- Locks a drive tray's lever shut; a finger pressing its front right corner rearward frees it.
- Datum: its 2 mm upright pivot pin; x right, y rearward, z up from the catch's underside.
- Lever: tip ends at x −1.0, with a notch down to x −2.6. The notch's rear shoulder starts at y −6.5 and pulls forward with up to 30 N. Overlap: 1 mm or more.
- A pull on the lever must not open the catch.
- Fixed wall behind, at y 2.4. Pads above and below, 10.6 mm apart, from x 1.6 to 10.6.
- A cover hook at x −3.2, y −1.1 to 0.5, hangs down to z 6.8.
- Fixed keeper over the hub: underside at z 8.1, x −5.9 to 2.1, from y −2.1 back to the wall.
- Fixed cheek on the right, at x 14.4 in front and 14.3 at the wall; the pressed catch must clear it.
- Return spring: 3.2 mm across, centred on x 6.9, z 2.0, from the wall to y −9.6; 3.7 N fitted.
- Finger force 6 N at most; 500 swaps, no grease.
- Make 100,000 a year.

The tooth overlaps the lever by 1.2 mm, so its end lies 2.2 mm left of the pin and 6.0 mm in front. A square tooth would be rocked open by a pull. Break-even is a slant of 20 degrees, so I undercut it by 22, and the lever draws the catch shut.

Acetal runs on the steel pin and against the lever without grease. It is moulded with one slide, for three grip grooves round the pressed corner.

The wall behind gives both stops. A tail rests on it when the catch is locked, and the slanted back meets it after 16 degrees, when the tooth clears the lever by about 0.5 mm. The spring's 3.7 N, 6.9 mm from the pin, means 2.3 N at the pressed corner, 11 mm out, and about 3 N at the end of the press.

The body is 10.4 mm high between the pads, but the hub is only 5.8 mm, to pass under the cover's hook. A tunnel open below takes the spring, and pockets keep the walls even.

The model, in CadQuery:

```python
"""Catch."""

from math import cos, radians, tan
import cadquery as cq

DRAFT, PLAY = 0.5, 0.2
SILL_TOP = 3.8
WALL_Y = 14.4
CATCH_PIN_D = 2
FACE_Y = 0.3
BAR_H = 10.4
LEVER_AT = (-28, 7.6)
LEVER_L = 46.4
LIP = 1.9
LATCH_Y = 5.5
UNDERCUT = 22
TIP_X = LEVER_AT[0] + LEVER_L
CATCH_AT, CATCH_TURN = (19.4, 12), 16  # with the tooth's undercut, a pull on the lever draws the catch shut
CATCH_X, CATCH_CORNER, CATCH_BULGE = TIP_X + 0.5, 30.7, (32.3, 6)
TOOTH_L, TAIL_X, CORE_X, HUB_H, HUB_STEP = 1.2, 12.8, 21.8, 5.8, (4.4, -3.4)
TOP_POCKET_Y, TOP_POCKETS = 3.4, [(22, 2.6, 3.8, 4.6), (26.9, 4, 6.8, 4.6)]  # x, width, length, depth
GROOVE_H, GROOVE_PITCH = 1.25, 2.25
GROOVE_FLOOR = [(24.5, 0), (28.7, 0.6), (29.5, 3), (34, 5.8)]
COIL_X = 26.3
COIL_Y = 2.4
COIL_Z = 6.2
COIL_D = 3.2
COIL_L = WALL_Y - COIL_Y


def at(x, y, z=0):
    """A workplane at a point of the plan, seen from the catch's pin."""
    return cq.Workplane("XY", origin=(x - CATCH_AT[0], y - CATCH_AT[1], z))


def rounded(width, length, radius):
    """A rounded rectangle with the middle of its front edge on the origin."""
    return cq.Sketch().push([(0, length / 2)]).rect(width, length).reset().vertices().fillet(radius).reset()


def catch_grooves():
    """Three grip grooves round the catch's corner."""
    outline = [*GROOVE_FLOOR, (GROOVE_FLOOR[-1][0], -2), (GROOVE_FLOOR[0][0], -2)]
    wide = cq.Wire.makePolygon([cq.Vector(x, y, 0) for x, y in outline], close=True)
    narrow = wide.offset2D(-GROOVE_H / 2 * tan(radians(35)), "intersection")[0]
    half = cq.Solid.makeLoft([wide, narrow.moved(cq.Location((0, 0, -GROOVE_H / 2)))], True)
    groove = cq.Workplane(obj=half).mirror("XY", union=True)
    rows = [groove.translate((-CATCH_AT[0], -CATCH_AT[1], BAR_H / 2 + row * GROOVE_PITCH)) for row in (-1, 0, 1)]
    return rows[0].union(rows[1]).union(rows[2])


def catch_pockets():
    """The spring's tunnel and a cored pocket, both open below"""
    tunnel = (
        at(COIL_X, COIL_Y)
        .placeSketch(rounded(COIL_D + 4 * PLAY, COIL_L, 0.4))
        .extrude(COIL_Z - SILL_TOP + COIL_D / 2 + PLAY, taper=DRAFT)
    )
    core = at(CORE_X, COIL_Y).placeSketch(rounded(2.2, 7.4, 0.6)).extrude(HUB_H - 1.6, taper=DRAFT)
    return tunnel.union(core)


tooth, under = TIP_X - TOOTH_L, tan(radians(UNDERCUT))
# The tail lies on the bezel wall at rest, and the slanted back when the catch is pressed
slope, reach = tan(radians(CATCH_TURN)), (WALL_Y - CATCH_AT[1]) / cos(radians(CATCH_TURN))
back = [(CATCH_AT[0] + x, CATCH_AT[1] + reach - x * slope) for x in (11, 2)]

# Body, tail and tooth overlap, so that the inner corners between them stay sharp under the draft
body_points = [(CATCH_X, FACE_Y), (CATCH_CORNER, FACE_Y), CATCH_BULGE, *back, (CATCH_X, CATCH_AT[1])]
body_plan = (
    cq.Sketch()
    .polygon(body_points + body_points[:1])
    .vertices(">X")
    .fillet(5)
    .reset()
    .vertices(cq.selectors.NearestToPointSelector((CATCH_CORNER, FACE_Y, 0)))
    .fillet(0.9)
    .reset()
)

tail_points = [
    *back, (CATCH_AT[0], WALL_Y - PLAY), (TAIL_X + 1.5, WALL_Y), (TAIL_X, WALL_Y),
    (TAIL_X, WALL_Y - 1.8), (TAIL_X + 2, WALL_Y - 1.8),
    (2 * CATCH_X - (TAIL_X + 2), 2 * (CATCH_AT[1] - 3.3) - (WALL_Y - 1.8)),
]
tail_plan = (
    cq.Sketch()
    .polygon(tail_points + tail_points[:1])
    .vertices(cq.selectors.BoxSelector((TAIL_X - 1, WALL_Y - 2.3, -1), (TAIL_X + 3, WALL_Y - 1.3, 1)))
    .fillet(0.2)
    .reset()
)

root = 2 * CATCH_X - tooth
tooth_points = [
    (tooth, LATCH_Y + TOOTH_L * under), (tooth, LATCH_Y - 1),
    (root, 2 * (FACE_Y + LIP + 0.3) - (LATCH_Y - 1)), (root, LATCH_Y - (root - TIP_X) * under),
]
tooth_plan = cq.Sketch().polygon(tooth_points + tooth_points[:1]).vertices("<X").fillet(0.2).reset()

catch = at(0, 0).placeSketch(body_plan).extrude(BAR_H, taper=DRAFT)
catch = catch.union(at(0, 0).placeSketch(tail_plan).extrude(BAR_H, taper=DRAFT))
catch = catch.union(at(0, 0).placeSketch(tooth_plan).extrude(BAR_H, taper=DRAFT))

# The hub is lower, to pass under the cover's hook; two pockets keep the walls even
flare = (BAR_H - HUB_H) * tan(radians(1))
hub_step = (
    cq.Workplane("XY", origin=(HUB_STEP[0] - 14 / 2, HUB_STEP[1] + 8 / 2, HUB_H))
    .rect(14, 8)
    .workplane(offset=BAR_H - HUB_H)
    .rect(14 + 2 * flare, 8 + 2 * flare)
    .loft(ruled=True)
)
catch = catch.cut(hub_step)
for x, width, length, depth in TOP_POCKETS:
    inset = depth * tan(radians(1))
    pocket = (
        at(x, TOP_POCKET_Y + inset, BAR_H - depth)
        .placeSketch(rounded(width - 2 * inset, length - 2 * inset, 0.8 - inset))
        .extrude(depth, taper=-1)
    )
    catch = catch.cut(pocket)
catch = catch.cut(catch_pockets()).cut(catch_grooves())
catch = catch.cut(cq.Workplane("XY").circle((CATCH_PIN_D + PLAY) / 2).extrude(BAR_H))

result = catch
```
